- The face on which a camera or tripod head stands on a motorized pan head; it must keep the load from slipping round.
- Seat: a flat ring groove in the aluminium top, 60.2 mm outside, 33.8 mm inside, 0.5 mm deep. Datum: the top face around the groove, on the pan axis.
- In the middle a 3/8-16 screw rises to 7.5 mm above that face and clamps the load. At least 6 mm of it must stay free above this part.
- The load's flat base must touch nothing else on top.
- Load: 67 N down, 1.0 N m round the axis.
- Outdoors, dust, greasy hands.
- 1,500 a year.

Slip is the first question. At the ring's mean radius of 23.5 mm, 1.0 N m asks for 43 N of friction. The load's 67 N at a friction of 0.6 gives only 40 N, so the screw has to be tight; the ring's task is to keep that friction high.

I compression-mould it in NBR blended with PVC. NBR stands grease from hands, but alone it hardens and cracks in sun and ozone; the PVC guards it against both. It measures 60 mm outside and 34 mm inside, 0.1 mm clear of the groove on each edge, and is bonded in. At 1.5 mm thick it stands 1 mm proud: the base clears the aluminium, and 6.5 mm of the screw stays free.

The top carries round dimples, 1.5 mm wide on a 2.2 mm grid and 0.25 mm deep, which give dust somewhere to go. They are blind and all face up, so the cavity forms them and the ring lifts straight out, with the parting line hidden at its underside.

The part in CadQuery (millimetres):

```python
"""Grip ring. Origin on the pan axis at its underside, 0.5 mm below the top face around the groove; z is up."""

import math
import cadquery as cq

RING_OD = 60
RING_ID = 34
RING_T = 1.5
DIMPLE_D, DIMPLE_PITCH, DIMPLE_DEEP = 1.5, 2.2, 0.25


def dimples():
    steps = [(k + 0.5) * DIMPLE_PITCH for k in range(-14, 14)]
    return [(x, y) for x in steps for y in steps if RING_ID / 2 + 1 < math.hypot(x, y) < RING_OD / 2 - 1]


ring = (
    cq.Workplane("XY")
    .circle(RING_OD / 2)
    .circle(RING_ID / 2)
    .extrude(RING_T)
    .faces(">Z")
    .workplane(origin=(0, 0, RING_T))
    .pushPoints(dimples())
    .circle(DIMPLE_D / 2)
    .cutBlind(-DIMPLE_DEEP)
)

result = ring
```
